Behind the thin sheet of an oven's cabinet and door, this part gives the hinge bolts something to hold. The 1.2 mm steel sheet has two 7 mm holes 38 mm apart. M6 bolts, 12 mm long, pass through a 1.6 mm washer, the 3 mm hinge and the sheet. Each bolt pulls with up to 410 N when somebody leans on the open door. Nobody can reach behind with a spanner once the oven is closed. In the door, a fold in the sheet ends 7.6 mm from the line of the holes. The sheet is coated after this part is fitted. Quantity: 1,600 a year.

An M6 thread in 1.2 mm sheet would have about one turn, so the thread needs a thicker piece, fixed for good. Washer, hinge and sheet use 5.8 mm of the bolt and leave 6.2 mm, so a 6 mm plate uses all of it. At 410 N that thread is lightly loaded.

One plate carries both threads, which keeps their 38 mm spacing and stops either from turning. It is 62 mm long, 12 mm beyond each hole's centre, and spreads the pull over the sheet. Its width is 15 mm, which just clears the fold in the door.

S235 welds readily to the steel sheet. The outline is laser-cut, and the holes are drilled and tapped in a jig. The threads are plugged while the sheet is coated.

CAD program (CadQuery, mm):

```python
"""Hinge plate."""

import cadquery as cq

PLATE = 6
LEAF_PITCH = 38
NUT_PLATE_W = 15

pitch = LEAF_PITCH

# Tapped M6, welded inside the sheet
plate = (
    cq.Workplane("XY")
    .rect(NUT_PLATE_W, pitch + 24)
    .extrude(-PLATE)
    .edges("|Z")
    .fillet(2)
    .cut(
        cq.Workplane("XY")
        .pushPoints([(0, -pitch / 2), (0, pitch / 2)])
        .circle(6 / 2)
        .extrude(-PLATE)
    )
)

result = plate
```
